Design the fastener that holds a gripper's hollow pivot pin between two aluminium walls. Datum: the outer face of the front wall.

- Front wall from 0 to 12.5 mm, rear wall from 63.5 to 76 mm, each with an 8 H7 bore.
- Between them a steel pin, 50.9 mm long, with an 8 H8 bore and 1 mm chamfers at its mouths.
- It goes in from the front, blind, and has to find the pin and then the rear wall.
- At the rear it takes a bought M6 x 8 button screw, tightened to 4 N m, whose head bears on the rear wall.
- It must be held from the front during tightening.
- Piston and panel together put up to 2,000 N across it, shared by both walls.
- At most 5 mm may stand out from the front face.
- Yearly need: 500.

The bolt both locates and clamps, so it has a full-length fitted shank of 7.97 mm with a head at one end and an internal M6 thread at the other. Across the shank the load is minor: 1,000 N per wall on 50 mm² is 20 MPa.

The tapped end settles the material. Around the M6 thread only 21.6 mm² remain, and 4 N m pulls with about 3,300 N, or 153 MPa. It is turned from quenched and tempered 42CrMo4 and blackened.

The shank is 75.4 mm long, 0.6 mm short of the rear face, so the screw's head presses on the wall and not on the bolt. A slim taper, 0.4 mm deep over 1.6 mm, leads the nose into the pin and the far wall.

The head is 10.5 mm across and 3.3 high with a rounded edge. A size 30 six-lobed socket in it takes the holding key.

The model, in CadQuery:

```python
"""Pivot bolt. The head's seat is z = 0. Its socket holds it while the pivot screw is tightened to 4 N m with thread lock."""

from math import radians, tan
import cadquery as cq

DEPTH = 76
POINT_ANGLE = 140  # drill points
M6_CORE = 5
CROWN_D, CROWN_H, CROWN_R = 10.5, 3.3, 1.5
LOBES_OD, LOBES_ID, LOBES_PILOT, LOBES_DEEP, FLUTE_R, LOBE_R = 5.6, 4.05, 4, 2.3, 1.1, 0.3  # ISO 10664 size 30
FIT_D = 7.97
FIT_L = DEPTH - 0.6
FIT_NOSE = 0.4
PIVOT_SCREW_D = 6
PIVOT_THREAD = 9
PIVOT_DRILL = 11


def half_section(points):
    """The half section of a round piece: (radius, z) points about the z axis."""
    return cq.Workplane("XZ").polyline(points).close()


def blind_hole(*steps):
    """A drilled hole down from the origin: (diameter, depth) steps and the drill's point."""
    points, top = [(0, 0)], 0
    for d, depth in steps:
        points += [(d / 2, -top), (d / 2, -depth)]
        top = depth
    points.append((0, -depth - d / 2 / tan(radians(POINT_ANGLE / 2))))
    return half_section(points).revolve(360, (0, 0, 0), (0, 1, 0))


def lobed_socket():
    return (
        cq.Sketch()
        .circle(LOBES_OD / 2)
        .parray(LOBES_ID / 2 + FLUTE_R, 0, 360, 6)
        .circle(FLUTE_R, mode="s")
        .reset()
        .vertices()
        .fillet(LOBE_R)
    )


r = FIT_D / 2
crown = cq.Workplane("XY").circle(CROWN_D / 2).extrude(CROWN_H).faces(">Z").edges().fillet(CROWN_R)
shank = half_section(
    [(0, 0), (r, 0), (r, 4 * FIT_NOSE - FIT_L), (r - FIT_NOSE, -FIT_L), (0, -FIT_L)]
).revolve(360, (0, 0, 0), (0, 1, 0))
socket = cq.Workplane("XY", origin=(0, 0, CROWN_H)).placeSketch(lobed_socket()).extrude(-LOBES_DEEP)
pilot = blind_hole((LOBES_PILOT, LOBES_DEEP)).translate((0, 0, CROWN_H))
pivot_hole = (
    blind_hole((PIVOT_SCREW_D, PIVOT_THREAD), (M6_CORE, PIVOT_DRILL))
    .rotate((0, 0, 0), (1, 0, 0), 180)
    .translate((0, 0, -FIT_L))
)

result = crown.union(shank).cut(socket).cut(pilot).cut(pivot_hole)
```
